- Carries a small belt conveyor on a cross rail of a machine frame; three along its length.
- Datum: rail top, conveyor centre line, and the stand's upright outer face (y = 0).
- Rail: two M5 threads at x = ±74, y = 30. The narrowest rail spans y = 5 to 55; its edges are rounded to 8 mm, so its top is flat from y = 13 to 47.
- Conveyor side plates: inner faces 218 mm apart. M5 screws come through them at y = -22 and -56, 48.5 mm up.
- At one end a motor screw may poke through a side plate at y = -40, 48.5 mm up.
- A flat bar is screwed to the outer face with two M5 at x = ±80, 50 mm up.
- The belt's return run passes 62 mm above the rail.
- Load: 300 N down, 100 N along the conveyor. Dry room.
- 45 a year.

One folded piece can reach the rail, both side plates and the bar without welding. I use 5 mm S235: it takes an M5 thread one diameter deep, so no nuts are needed behind the side plates.

The foot folds one way and reaches y = 48, which stays on the narrowest rail. Two ears, 70 mm long, fold the other way, with their outer faces 218 mm apart. They start 14 mm up, clear of the foot's bend, so the corners stay open and fold freely. Inside bend radii equal the sheet's thickness.

The top edge stands at 58.5 mm, 3.5 mm under the belt. The 300 N acts midway between the ears' screws, 52 mm from where the narrowest rail's flat top begins, and the 100 N push 48.5 mm up. Together they bend the 190 mm wide foot by (15,600 + 4,850) / 792 = 26 MPa.

An 8 mm hole in each ear clears the motor's screw. Having it in both ears of every stand keeps one part for all three places.

The part in CadQuery (millimetres):

```python
"""Case stand. The web's outer face lies on y = 0, the foot points to +y on z = 0, and the ears point to -y."""

import cadquery as cq

CLEAR = {3: 3.4, 4: 4.5, 5: 5.5, 6: 6.6, 8: 9, 10: 11, 12: 13.5}  # ISO 273 medium


def grid(xs, ys):
    return [(x, y) for x in xs for y in ys]


LOW = 515
ROLLER_D = 40
BELT_T = 1.5
BELT_PLAY = 4
CONVEYORS = {  # centre, belt width, height of the belt's top, idler, drive roller, stands (web, and the way its foot points), motor side, sensors
    "Product": dict(x=-275, width=250, top=755, front=-905, rear=180, stands=((-885, -1), (20, 1)), side=-1, sensors=(-770,)),
    "Case": dict(x=90, width=210, top=620, front=-875, rear=850, stands=((-885, -1), (20, 1), (860, 1)), side=1, sensors=(-420, 18)),
}
STAND_T, STAND_EAR, STAND_FOOT, STAND_HOLES, STAND_HOLE_Z, STAND_BOLT = 5, 70, 48, (22, 56), -35, 30
STAND_TAPS = {"Product": grid([-85, 85], [30, 140]), "Case": grid([-80, 80], [50])}  # threads in the web; those of "Case" take the flat bar
GEARHEAD_HOLES = grid([-30, 30], [-35])


def axis_height(name):
    return CONVEYORS[name]["top"] - BELT_T - ROLLER_D / 2


def inside_width(name):
    return CONVEYORS[name]["width"] + 2 * BELT_PLAY


def stand_bolts(name):
    return [(s * (inside_width(name) / 2 - 35), STAND_BOLT) for s in (-1, 1)]


name = "Case"

w, t, axis = inside_width(name), STAND_T, axis_height(name) - LOW
high = axis - ROLLER_D / 2 - 5

web = cq.Workplane("XY", origin=(0, -t / 2, 2 * t)).box(w - 4 * t, t, high - 2 * t, centered=(True, True, False))

foot = (
    cq.Workplane("YZ")
    .polyline([(-t, 0), (STAND_FOOT, 0), (STAND_FOOT, t), (0, t), (0, high), (-t, high)])
    .close()
    .extrude((w - 4 * t - 8) / 2, both=True)
    .edges(cq.selectors.NearestToPointSelector((0, 0, t)))
    .fillet(t)
    .edges("|X and <Y and <Z")
    .fillet(2 * t)
)

ears = (
    cq.Workplane("XY", origin=(0, 0, 2 * t + 4))
    .polyline([
        (-w / 2, -STAND_EAR), (-w / 2, 0), (w / 2, 0), (w / 2, -STAND_EAR),
        (w / 2 - t, -STAND_EAR), (w / 2 - t, -t), (-w / 2 + t, -t), (-w / 2 + t, -STAND_EAR),
    ])
    .close()
    .extrude(high - 2 * t - 4)
    .edges("|Z")
    .edges(">>Y[-2]")
    .fillet(t)
    .edges("|Z and >Y")
    .fillet(2 * t)
)

part = web.union(foot).union(ears)
part = part.copyWorkplane(cq.Workplane("XY", origin=(0, 0, t))).pushPoints(stand_bolts(name)).hole(CLEAR[5], t)
part = part.copyWorkplane(cq.Workplane("XZ", origin=(0, -t, 0))).pushPoints(STAND_TAPS[name]).hole(5, t)

# through both ears
side = cq.Workplane("YZ", origin=(w / 2, 0, 0))
part = part.copyWorkplane(side).pushPoints([(-d, axis + STAND_HOLE_Z) for d in STAND_HOLES]).hole(5, w)

# clears the gear motor's screw
(x, z), c = GEARHEAD_HOLES[0], CONVEYORS[name]
part = part.copyWorkplane(side).pushPoints([(c["rear"] + x - c["stands"][-1][0], axis + z)]).hole(8, w)

result = part
```
